A toy car has a white body with a bright green accent along its sloping nose. This piece is that accent. It is in full view and gets knocked.

Datum: x forward from midway between the axles, z up from the floor, in mm.

- It lies in a recess in the body. The floor of the recess is a cylinder of radius 76.7 about a cross axis at x 28, z −7.6.
- The recess starts at x 20.5, where it is 33.8 wide. It narrows to 21 at x 82.6 and is open at the front.
- On the centre line the body has a 3.2 hole at x 52. At x 69 it has a 4.8 cup with its floor at z 52 and a 2.5 hole through that.
- The canopy covers the middle of the recess back from x 29.9, over a width of 25 or more, with its underside at z 70.6. The recess's rear corners stay in view.
- No fixing may show from outside.
- 150,000 a year.

Colour right through the material hides scratches, so the panel is moulded in green ABS and not painted. It is 1.3 mm thick and follows the recess, with an outer radius of 78 mm. Its top at z 70.4 passes under the canopy, which hides the gate at the middle of the rear edge.

Both fixings are on the underside. A 2.9 mm peg enters the hole at x 52 and sets the panel sideways. A 4.4 mm boss reaches the floor of the cup at x 69, and its 1.6 mm pilot takes a small screw from inside the body. The pilot ends at the panel's underside, 1.3 mm below the visible face and 0.95 mm below the groove that crosses it.

A solid peg would show: 3 mm thick at its root under a 1.3 mm skin, it would leave a sink mark on the visible face. The peg therefore has a 1.6 mm core hole up to the panel's underside, which leaves it a wall of 0.7 mm at its root, about half the skin. The boss needs its 1.4 mm wall for the screw, so the visible face also has a matt texture, VDI 3400 Ref 27, to hide the fainter mark there.

A field sunk by 0.35 mm breaks up the surface, and a groove 0.8 mm wide runs on from it to the tip. The edges have 0.75° of draft, too little for the texture, and stay smooth.

The model, in CadQuery:

```python
"""Nose panel."""

from math import radians, sqrt, tan
import cadquery as cq

DRAFT = 0.75
RIB_DRAFT, CORE_DRAFT = 0.5, 0.6
SMALL_BOSS = 4.4
SMALL_PILOT = 1.6
PANEL_LINE = (0.8, 0.4)
PANEL_CENTRE, PANEL_R, PANEL_THICK = (28, -7.6), 78, 1.3
PANEL_X, PANEL_Y = (21, 82.6), (16.4, 10.3)
PANEL_PEG_X, PEG_D, PANEL_SCREW_X, PANEL_BOSS_Z = 52, 3, 69, 52
PEG_BORE = 1.6  # leaves a wall half as thick as the skin, against a sink mark
PANEL_FIELD, PANEL_FIELD_DEPTH = [(28, 4.6), (48, 3.8)], 0.35  # x and half width of the sunk field; a line runs on from it to the tip


def lean(height, draft=DRAFT):
    return height * tan(radians(draft))


def both_sides(half):
    """An outline that is symmetric about its first axis, from the half of it that lies above."""
    return [(u, -v) for u, v in half] + half[::-1]


def post(x, y, d, tip, root, draft=RIB_DRAFT):
    """A boss or a core pin: d across at its tip, wider toward its root."""
    height = abs(root - tip)
    cone = cq.Solid.makeCone(
        d / 2, d / 2 + lean(height, draft), height, cq.Vector(x, y, tip), cq.Vector(0, 0, root - tip)
    )
    return cq.Workplane(obj=cone)


def pilot(x, y, d, bottom, mouth):
    """A cored hole that is d across at half its depth."""
    return post(x, y, d - lean(abs(mouth - bottom), CORE_DRAFT), bottom, mouth, CORE_DRAFT)


def panel_arc(radius):
    """A drum about the nose panel's centre of curvature."""
    return (
        cq.Workplane("XZ", origin=(PANEL_CENTRE[0], 0, PANEL_CENTRE[1]))
        .circle(radius)
        .extrude(30, both=True)
    )


def panel_z(x):
    return PANEL_CENTRE[1] + sqrt(PANEL_R ** 2 - (x - PANEL_CENTRE[0]) ** 2)


half_line = PANEL_LINE[0] / 2
relief = (
    cq.Workplane("XY", origin=(0, 0, 40))
    .polyline(both_sides([*PANEL_FIELD, (PANEL_FIELD[1][0], half_line), (PANEL_X[1] + 2, half_line)]))
    .close()
    .extrude(75 - 40)
    .cut(panel_arc(PANEL_R - PANEL_FIELD_DEPTH))
)

panel = (
    cq.Workplane("XY", origin=(0, 0, 44))
    .polyline(both_sides(list(zip(PANEL_X, PANEL_Y))))
    .close()
    .extrude(75 - 44, taper=DRAFT)
    .intersect(panel_arc(PANEL_R))  # the visible face: matt, VDI 3400 Ref 27
    .cut(panel_arc(PANEL_R - PANEL_THICK))
    .cut(relief)
)

peg_z = panel_z(PANEL_PEG_X)
peg = (
    post(PANEL_PEG_X, 0, PEG_D - 0.1, peg_z - 6, 75)
    .faces("<Z").edges().chamfer(0.3)
    .cut(pilot(PANEL_PEG_X, 0, PEG_BORE, peg_z, peg_z - 7))  # the skin closes the peg's core
    .intersect(panel_arc(PANEL_R - PANEL_THICK / 2))
)
boss = (
    post(PANEL_SCREW_X, 0, SMALL_BOSS, PANEL_BOSS_Z, 75)
    .faces("<Z").edges().chamfer(0.3)
    .cut(pilot(PANEL_SCREW_X, 0, SMALL_PILOT, PANEL_BOSS_Z + 5.2, PANEL_BOSS_Z - 1))
    .intersect(panel_arc(PANEL_R - PANEL_THICK / 2))
)

result = panel.union(peg).union(boss)
```
